Please design the robot's fixed foot. Datum: the vertical turning axis, z up from the sole, x to the rear. Four M16 screws on a 260 mm square hold it to a flat bed plate. It carries a reducer whose flange rests at z 133; a 135 mm body reaches 20 mm below that, and sixteen M6 threads on a 147 mm circle open downward. A cable trough, 191 mm inside and 273 mm outside, lies round this support from z 9. The turret's skirt turns 3 mm above z 158, over a felt strip 277 to 287 mm across. A connector box meets the rear at x 181, with four M6 at y ±88, z 32 and 104, round a cable opening 144 mm wide, from z 16 to 112. A 22 mm stop core stands at x 160, rising from z 120. Peak loads: 1,029 N m of twist, 1,100 N m of tipping, 6.4 kN on the stop. 2,000 a year, for dusty welding cells.

The foot has to carry the reducer high up and still leave a ring of room for the cables. That gives a column inside a drum, standing on one floor. It doesn't move, so weight matters little and I choose cast iron, sand cast with cores and milled on the sole, the top and the rear.

The column is 184 mm outside and 164 inside. At 1,029 N m its shear stress is only 2.3 MPa, so casting and stiffness set the 10 mm wall. It is open below, and the sixteen M6 × 50 go up through its roof before the foot is bolted down. The drum's wall is 7 to 8 mm and its faced rim carries the felt.

The foot is 300 mm square and 18 mm thick. Tipping puts about 1,100 / 0.26 = 4.2 kN on a pair of anchors. The stop core sits 36 mm deep in a boss of its own, with a milled pocket above that lets it bend in a crash.

The model, in CadQuery:

```python
"""Base."""

import math
import cadquery as cq

STOCK = 2.5
DRAFT = 1.2
LEAD_IN = 0.5
PITCH = {4: 0.7, 6: 1}
BIG_CASE = 135
BIG_CASE_CIRCLE = 147
BIG_CASE_SEAT = BIG_CASE + 0.15
FOOT, FOOT_HIGH, ANCHOR_SQUARE = 300, 18, 260
DRUM, DRUM_BORE, DRUM_HIGH, BASE_FLOOR = 296, 276, 158, 9
COLUMN, COLUMN_BORE, COLUMN_ROOF, COLUMN_TOP = 184, 164, 99, 133
NECK_END, NECK_HALF, NECK_HIGH = 181, 104, 136
BASE_PINS = [(-132, -100, 16), (-132, 100, 16), (100, 132, 12)]
OUTLET_LINE = 67.5
OUTLET_HIGH = 107
J1_CASE_TURN = 11.25  # the grease outlet passes between two screws
J1_STOP_CORE, J1_STOP_SEATED, J1_STOP_LEVEL = 22, 36, 120
J1_STOP_RADIUS = 160
GUIDE_FROM = 74
GUIDE_TO = 304
SITE_EARTH = (168, 84)  # for the cell's own earth lead
SITE_EARTH_LEVEL = NECK_HIGH - 2
LOOP_RADIUS = 120


def polar(radius, degrees):
    return radius * math.cos(math.radians(degrees)), radius * math.sin(math.radians(degrees))


def level(z):
    return cq.Workplane("XY", origin=(0, 0, z))


def block(x, y, z, axis, radius):
    """A box between pairs of limits, with its edges along axis rounded."""
    return (
        cq.Workplane("XY", origin=(x[0], y[0], z[0]))
        .box(x[1] - x[0], y[1] - y[0], z[1] - z[0], centered=False)
        .edges("|" + axis)
        .fillet(radius)
    )


def drafted(length, width, radius, start, end):
    """A cast prism that is widest at start."""
    by = (end - start) * math.tan(math.radians(DRAFT))
    wide = cq.Sketch().rect(length, width).vertices().fillet(radius)
    narrow = cq.Sketch().rect(length - 2 * by, width - 2 * by).vertices().fillet(radius - by)
    return level(start).placeSketch(wide, narrow.moved(cq.Location(cq.Vector(0, 0, end - start)))).loft(ruled=True)


def turned(profile):
    """Revolves a profile of (diameter, z) or (diameter, z, radius) about z."""
    points = [(p[0] / 2, p[1]) for p in profile]
    section = cq.Sketch().polygon(points + points[:1])
    for (x, y), p in zip(points, profile):
        if len(p) > 2:
            section = section.vertices(cq.selectors.NearestToPointSelector((x, y, 0))).fillet(p[2]).reset()
    return cq.Workplane("XZ").placeSketch(section).revolve(360, (0, 0, 0), (0, 1, 0))


def tap(body, face, points, size, depth):
    """Threads of the given depth, with the tap drill's holes below them."""
    return (
        body.copyWorkplane(face)
        .pushPoints(points)
        .hole(size - PITCH[size], depth + 1.6 * PITCH[size])
        .pushPoints(points)
        .hole(size, depth)
    )


def where_they_meet(edge):
    """True for the edges between the drum's wall and the neck."""
    middle = edge.positionAt(0.5)
    return 0 < middle.z < NECK_HIGH + 1 and math.hypot(middle.x, middle.y) < DRUM / 2


# casting
base = drafted(FOOT, FOOT, 18, -STOCK, FOOT_HIGH).faces(">Z").edges().fillet(3)
drum = turned([(0, -STOCK), (DRUM - 2, -STOCK), (DRUM - 8, DRUM_HIGH + STOCK), (0, DRUM_HIGH + STOCK)])
neck = (
    drafted(NECK_END + 5 - 40, 2 * NECK_HALF, 10, -STOCK, NECK_HIGH)
    .faces(">Z")
    .edges()
    .fillet(6)
    .translate(((NECK_END + 5 + 40) / 2, 0, 0))
)
base = base.union(drum.union(neck).edges().filter(where_they_meet).fillet(5))
cove = turned([
    (DRUM - 10, FOOT_HIGH - 2),
    (DRUM + 24, FOOT_HIGH - 2),
    (DRUM - 2, FOOT_HIGH + 0.5, 8),
    (DRUM - 7, FOOT_HIGH + 16),
    (DRUM - 10, FOOT_HIGH + 16),
])
base = base.union(cove.intersect(drafted(FOOT - 6.4, FOOT - 6.4, 18, 0, 40)))

# room for the harness loop round the reducer's column
base = base.cut(turned([
    (COLUMN + 4, BASE_FLOOR, 6),
    (DRUM_BORE + 2, BASE_FLOOR, 6),
    (DRUM_BORE - 3, 170),
    (0, 170),
    (0, COLUMN_TOP + STOCK),
    (COLUMN, COLUMN_TOP + STOCK),
]))
base = base.cut(turned([
    (0, -5),
    (COLUMN_BORE + 2, -5),
    (COLUMN_BORE, COLUMN_ROOF - STOCK, 1.5),
    (0, COLUMN_ROOF - STOCK),
]))
base = base.cut(block((100, 200), (-72, 72), (16, 112), "X", 16))  # tunnel
base = base.cut(block((96, 160), (-94, 94), (20, 118), "Z", 12))
base = base.union(block(
    (J1_STOP_RADIUS - 21, NECK_END + STOCK), (-32, 32), (J1_STOP_LEVEL - J1_STOP_SEATED - 6, 125), "Z", 8
))  # boss of the stop
base = base.union(block((158, NECK_END + STOCK), (-76, -46), (12, 42), "X", 8))  # earth lug

# The seat of a cable clip, with the cable along y and the screw toward +x
clip = cq.Workplane(cq.Plane(
    origin=(*polar(LOOP_RADIUS, 50), BASE_FLOOR + 3), xDir=(*polar(1, 140), 0), normal=(0, 0, 1)
))
base = base.union(clip.center(9, -0.5).rect(38, 17).extrude(-6).edges("|Z").fillet(4))

# milled faces and pockets
base = base.cut(cq.Workplane("XY", origin=(-170, -170, -6)).box(370, 340, 6, centered=False))
base = base.cut(cq.Workplane("XY", origin=(NECK_END, -125, -20)).box(6, 250, 176, centered=False))
base = base.cut(level(DRUM_HIGH).circle(DRUM / 2 + 2).extrude(6))
# A radial slot in the joint's face. At the axis's zero a 4 mm gauge key enters it and the one across the joint
base = base.cut(block((-2, 2), (141, 149), (DRUM_HIGH - 5, DRUM_HIGH + 0.5), "Y" if False else "Z", 1.6))
base = base.cut(block(
    (J1_STOP_RADIUS - 13, J1_STOP_RADIUS + 13), (-26, 26), (J1_STOP_LEVEL, J1_STOP_LEVEL + 22), "Z", 8.5
))  # room for the core to bend

# seats
base = base.cut(turned([
    (0, COLUMN_TOP + 6),
    (COLUMN + 8, COLUMN_TOP + 6),
    (COLUMN + 8, COLUMN_TOP),
    (BIG_CASE_SEAT + 2 * LEAD_IN, COLUMN_TOP),
    (BIG_CASE_SEAT, COLUMN_TOP - LEAD_IN),
    (BIG_CASE_SEAT, COLUMN_TOP - 24),
    (0, COLUMN_TOP - 24),
]))
base = base.cut(level(COLUMN_ROOF - 3).circle((COLUMN_BORE - 4) / 2).extrude(3))
base = base.cut(level(SITE_EARTH_LEVEL).center(*SITE_EARTH).circle(9).extrude(3))
base = (
    base.copyWorkplane(level(J1_STOP_LEVEL))
    .pushPoints([(J1_STOP_RADIUS, 0)])
    .cskHole(J1_STOP_CORE, J1_STOP_CORE + 2 * LEAD_IN, 90, J1_STOP_SEATED)
)
sole = cq.Workplane(cq.Plane(origin=(0, 0, 0), xDir=(1, 0, 0), normal=(0, 0, -1)))
for x, y, d in BASE_PINS:
    base = base.copyWorkplane(sole).pushPoints([(x, -y)]).cskHole(d, d + 2 * LEAD_IN, 90, 19)

# A grease port, tapped M8 x 1. Here it takes a pipe that leads the old grease out through the 14 mm hole in the drum
outlet = (
    cq.Workplane("XY")
    .polyline([
        (COLUMN / 2 + 2, 0),
        (COLUMN / 2 + 2, 4),
        (COLUMN / 2 - 11, 4),
        (COLUMN / 2 - 11, 3.5),
        (COLUMN / 2 - 32, 3.5),
        (COLUMN / 2 - 32 - 0.3 * 7, 0),
    ])
    .close()
    .revolve(360, (0, 0, 0), (1, 0, 0))
    .translate((0, 0, OUTLET_HIGH))
)
outlet_hole = cq.Workplane("YZ", origin=(133, 0, OUTLET_HIGH)).circle(7).extrude(14)
for tool in (outlet, outlet_hole):
    base = base.cut(tool.rotate((0, 0, 0), (0, 0, 1), OUTLET_LINE))

# screws
base = (
    base.copyWorkplane(level(FOOT_HIGH + 3))
    .rect(ANCHOR_SQUARE, ANCHOR_SQUARE, forConstruction=True)
    .vertices()
    .cboreHole(18, 33, 4)
)
base = base.copyWorkplane(level(COLUMN_TOP)).polarArray(BIG_CASE_CIRCLE / 2, J1_CASE_TURN, 360, 16).hole(6.6)
rear = cq.Workplane("YZ", origin=(NECK_END, 0, 0))
base = tap(base, rear, [(y, z) for y in (-88, 88) for z in (32, 104)], 6, 14.6)
base = tap(base, rear, [(-57, 31)], 4, 8.32)  # on a lug in the tunnel
base = tap(base, level(SITE_EARTH_LEVEL), [SITE_EARTH], 6, 12)
base = (
    base.copyWorkplane(level(BASE_FLOOR))
    .pushPoints([polar(106, GUIDE_FROM + 5), polar(116, GUIDE_TO - 5)])
    .hole(4)
)
base = base.copyWorkplane(clip).pushPoints([(20, 0)]).hole(4, 13)

result = base
```
